Purpose: carry a robot's foot from its ankle roll axis, so that all ground force passes through a force sensor. Origin on the roll axis at the ankle's centre, x toward the toe, z up.

- Rear drive disc: notched, 31 mm across, from x = -64.5 to -68.5, on a servo horn with a 10 mm pilot that is already fitted. The disc is bonded into the yoke first, and has a slot for the pilot. Seven M2.5 screws on a 22 mm circle, put in from behind, clamp it to the horn.
- Front idler: flange 25 mm across seated at x = 35.5, shank 12 mm, four M2.5 screws on a 19 mm circle. Its bearing is at x = 26.
- The ankle block between them is 94.5 mm wide, reaches down to z = -21 and rolls 25° each way.
- Sensor: rated for 500 N and 25 N m, 40 mm across, 13 mm high, axis at x = -15, top at z = -70. Four M3 threads, 6 mm deep, lie on a 30 mm circle. The sole starts at z = -83. A 9 × 3 mm plug on the sensor's lead must pass upward at x = 0.
- An amplifier, 46 × 26 × 8 mm, needs a flat place above the sensor.
- Ground force up to 300 N. The ankle's pitch drives stall at 26 N m, so this acts no further forward than x = 86.
- Four a year.

The yoke is a U with its web under the ankle block. The web's top is at z = -61, which leaves room for the 8 mm amplifier and its leads below the rolling block.

A round pedestal, 52 mm across, hangs under the web and surrounds the sensor with 0.5 mm of air. It ends at z = -82, 1 mm above the sole, so no force gets past the sensor. M3 screws go down through 5.5 mm of nylon, with their heads sunk below the floor. A 13 × 7 mm slot passes the plug.

The rear cheek has a notched pocket for the disc, and a groove from its tip for the horn's pilot. The front cheek has a recess and brass inserts for the idler.

With 300 N at x = 86, the front bearing carries 300 × 152.5 / 92.5 = 490 N. That is 15 mm from the pedestal's edge, and bends the 42 × 11 mm web to 9 MPa. Sintered PA12 takes that easily. The piece lies on its side, so its layers run round the U.

The sensor does not take that load. 300 N at x = 86 acts 101 mm ahead of its axis and makes 30 N m, a fifth over its rated 25. So the designer of the ankle's drives is asked to limit the pitch pair to 20 N m together, by the servos' own current limits, before the foot is loaded. 300 N then acts no further forward than x = 67, and makes 24.5 N m at the sensor. The yoke keeps its shape, which bears the full stall torque.

The part in CadQuery (millimetres):

```python
"""Foot yoke."""

import math
import cadquery as cq

CLEAR = {2.5: 2.9, 3: 3.4}
SINK = {2.5: 5.2, 3: 6.4}
KNURL = 1  # a heat-set insert is this much wider than its thread
LEAD_IN = 0.5
SERVO_WIDTH, SERVO_DEPTH = 33.5, 44  # roll and pitch axes: the case of the XM540-W270
HORN_FACE = 3.5
HORN_PCD = 22
PILOT_D = 10
PILOT_H = 2
HUB_D = 31
HUB_T = 4
HUB_PROUD = 0.5
HUB_NOTCH_D = 5
HUB_CORNER = 1
BOND = 0.1
HUB_SCREW_SEAT = HORN_FACE + HUB_T
SERVO_PLAY = 0.25
PITCH_FACE = SERVO_DEPTH + SERVO_PLAY  # pitch servos' faces from the leg's middle
ROLL_FACE = -PITCH_FACE - SERVO_WIDTH / 2
CHEEK_R, CHEEK_T, REAR_T, CHEEK_EDGE = 21, 9, 8, 2
CORE_W, SKIN, CORE_START, POWDER_HOLE = 32, 2.5, 18.5, 4  # hollows in the cheeks; the web is solid
CHEEK_FACE = HORN_FACE + HUB_PROUD  # a cheek's inside, from the servo's face
HUB_HOLE, PILOT_PLAY = 6, 0.4
REAR_IN = ROLL_FACE - CHEEK_FACE
REAR_OUT = REAR_IN - REAR_T
FRONT_IN = 30
FRONT_OUT = FRONT_IN + CHEEK_T
RECESS_D, REAR_RECESS = 29, 1.5
IDLER_FLANGE_D = 25
IDLER_SEAT = 35.5
IDLER_PCD = 19
IDLER_STEP_D = 12
FOOT_FLOOR, FOOT_UNDER = -61, -72
FOOT_YOKE_OUT = [(FRONT_OUT, -60), (16, FOOT_UNDER), (-48, FOOT_UNDER), (REAR_OUT, -64)]
FOOT_YOKE_IN = [(REAR_IN, -56), (-58, FOOT_FLOOR), (16, FOOT_FLOOR), (FRONT_IN, -54)]
FOOT_CORE_END = -52
PEDESTAL_X, PEDESTAL_D, PEDESTAL_END = -15, 52, -82
SENSOR_D = 40
SENSOR_H = 13
SENSOR_PCD = 30
SENSOR_LEAD_X = 15
SOLE_TOP = -83
SENSOR_TOP = SOLE_TOP + SENSOR_H
SENSOR_SCREW_GRIP = 5.5
SENSOR_SLOT = (13, 7)
CENTRE = [(0, 0)]


def circle_of(diameter, count, start=0):
    turns = [math.radians(start + 360 * k / count) for k in range(count)]
    return [(diameter / 2 * math.cos(a), diameter / 2 * math.sin(a)) for a in turns]


HORN_HOLES = circle_of(HORN_PCD, 8)
IDLER_SCREWS = circle_of(IDLER_PCD, 4)
SENSOR_HOLES = circle_of(SENSOR_PCD, 4, 45)
ROLL_SERVO = cq.Plane(origin=(ROLL_FACE, 0, 0), xDir=(0, -1, 0), normal=(-1, 0, 0))
FORWARD = cq.Plane(origin=(0, 0, 0), xDir=(0, 1, 0), normal=(1, 0, 0))
PEDESTAL = cq.Plane(origin=(PEDESTAL_X, 0, 0), xDir=(1, 0, 0), normal=(0, 0, 1))


def boss(plane, d, z0, z1, points=CENTRE):
    """Round bosses along the z of a plane."""
    return cq.Workplane(plane).workplane(offset=z0).pushPoints(points).circle(d / 2).extrude(z1 - z0)


def lead_in(plane, d, z, way=1):
    """A chamfer at the mouth of a bore that opens toward +z (way 1) or -z of its plane."""
    mouth = plane.toWorldCoords((0, 0, z))
    return cq.Solid.makeCone(d / 2 + LEAD_IN, d / 2 - LEAD_IN, 2 * LEAD_IN, mouth, plane.zDir * -way)


def side_profile(points):
    """A block through the (x, z) points; its corners are rounded, but for the top ones."""
    return (
        cq.Workplane("XZ", origin=(0, CHEEK_R + 1, 0))
        .polyline(points)
        .close()
        .extrude(2 * (CHEEK_R + 1))
        .edges("|Y")
        .edges("not >Z")
        .fillet(5)
    )


def hub_pocket(play):
    """The room for the notched rim of a cheek hub, grown by a play."""
    inside = cq.Workplane(ROLL_SERVO).workplane(offset=CHEEK_FACE)
    depth = HUB_SCREW_SEAT + BOND - CHEEK_FACE
    notches = inside.polarArray(HUB_D / 2, 157.5, 225, 6).circle(HUB_NOTCH_D / 2 - play).extrude(depth)
    return (
        inside.circle(HUB_D / 2 + play)
        .extrude(depth)
        .cut(notches)
        .edges("|X")
        .filter(lambda e: abs(e.Center().z) > 0.01 and math.hypot(e.Center().y, e.Center().z) > HUB_D / 2)
        .fillet(HUB_CORNER + play)
    )


def pilot_way(width, length):
    """The horn's pilot slides to the axis along this slot, from a flared mouth toward +y."""
    inside = cq.Workplane(ROLL_SERVO).workplane(offset=CHEEK_FACE)
    wide = width / 2 + 1
    narrow = wide - 3 / math.tan(math.radians(70))
    mouth = (
        inside.polyline([(-wide, length), (wide, length), (narrow, length - 3), (-narrow, length - 3)])
        .close()
        .extrude(PILOT_H)
    )
    return inside.pushPoints([(0, length)]).slot2D(2 * length + width, width, 90).extrude(PILOT_H).union(mouth)


def core(plane, inside, thick):
    """The hollow of a cheek that lies on z = inside of a plane.
    A hole at each end lets the powder out"""
    inward = POWDER_HOLE / 2 + 0.5
    exits = [(0, -CORE_START - inward), (0, FOOT_CORE_END + inward)]
    return (
        cq.Workplane(plane)
        .workplane(offset=inside + SKIN)
        .center(0, (FOOT_CORE_END - CORE_START) / 2)
        .rect(CORE_W, -CORE_START - FOOT_CORE_END)
        .extrude(thick - 2 * SKIN)
        .edges("|X")
        .fillet(POWDER_HOLE)
        .union(boss(plane, POWDER_HOLE, inside - SKIN, inside + thick / 2, exits))
    )


# A front and a rear cheek about the x axis, joined by a web
tip, far = CHEEK_R + 1, PEDESTAL_END - 1
cheeks = (
    cq.Workplane("YZ", origin=(REAR_OUT - 1, 0, 0))
    .moveTo(CHEEK_R, 0)
    .lineTo(CHEEK_R, far)
    .lineTo(-CHEEK_R, far)
    .lineTo(-CHEEK_R, 0)
    .threePointArc((0, CHEEK_R), (CHEEK_R, 0))
    .close()
    .extrude(FRONT_OUT - REAR_OUT + 2)
)
yoke = (
    side_profile([(REAR_OUT, tip), (FRONT_OUT, tip), *FOOT_YOKE_OUT])
    .cut(side_profile([(FRONT_IN, tip), (REAR_IN, tip), *FOOT_YOKE_IN]))
    .intersect(cheeks)
    .edges("not |Y")
    .filter(lambda e: abs(e.Center().z) > 0.01)  # the half rounds run smoothly into the sides at z = 0
    .fillet(CHEEK_EDGE)
)

yoke = (
    yoke.union(boss(PEDESTAL, PEDESTAL_D, PEDESTAL_END, FOOT_FLOOR - CHEEK_EDGE - 1))
    .faces("<Z")
    .edges()
    .fillet(CHEEK_EDGE)
)

# The pocket for the rear cheek's hub and the groove for the horn's pilot
# Outside lie a recess and the holes through which the horn screws go in.
outside = CHEEK_FACE + REAR_T
yoke = (
    yoke.cut(hub_pocket(2 * BOND))
    .cut(lead_in(ROLL_SERVO, HUB_D + 4 * BOND, CHEEK_FACE - LEAD_IN / 2, way=-1))
    .cut(pilot_way(PILOT_D + 2 * PILOT_PLAY, CHEEK_R))
    .cut(boss(ROLL_SERVO, HUB_HOLE, HUB_SCREW_SEAT, outside))
    .cut(boss(ROLL_SERVO, SINK[2.5], HUB_SCREW_SEAT, outside, HORN_HOLES))
    .cut(boss(ROLL_SERVO, RECESS_D, outside - REAR_RECESS, outside))
)

# The front cheek's seat for the idler, with heat-set inserts and room under them for the screws' tips
yoke = (
    yoke.cut(boss(FORWARD, IDLER_FLANGE_D + 0.6, IDLER_SEAT, FRONT_OUT))
    .cut(boss(FORWARD, IDLER_STEP_D + PILOT_PLAY, FRONT_IN, IDLER_SEAT))
    .cut(lead_in(FORWARD, IDLER_STEP_D + PILOT_PLAY, IDLER_SEAT))
    .cut(boss(FORWARD, 2.5 + KNURL, IDLER_SEAT - 4, IDLER_SEAT, IDLER_SCREWS))
    .cut(boss(FORWARD, CLEAR[2.5] - 0.2, IDLER_SEAT - 4 - 2.5, IDLER_SEAT, IDLER_SCREWS))
)

# Both cheeks are hollow from there on
yoke = yoke.cut(core(FORWARD, FRONT_IN, CHEEK_T)).cut(core(ROLL_SERVO, CHEEK_FACE, REAR_T))

# The force sensor's seat, its screws and the way for its lead
screw_seat = SENSOR_TOP + SENSOR_SCREW_GRIP
lead_slot = (
    cq.Workplane("XY", origin=(PEDESTAL_X + SENSOR_LEAD_X, 0, SENSOR_TOP))
    .slot2D(*SENSOR_SLOT, 90)
    .extrude(FOOT_FLOOR - SENSOR_TOP)
)
yoke = (
    yoke.cut(boss(PEDESTAL, SENSOR_D + 1, PEDESTAL_END, SENSOR_TOP))
    .cut(lead_in(PEDESTAL, SENSOR_D + 1, PEDESTAL_END, way=-1))
    .cut(boss(PEDESTAL, CLEAR[3], SENSOR_TOP, screw_seat, SENSOR_HOLES))
    .cut(boss(PEDESTAL, SINK[3], screw_seat, FOOT_FLOOR, SENSOR_HOLES))
    .cut(lead_slot)
)

result = yoke
```
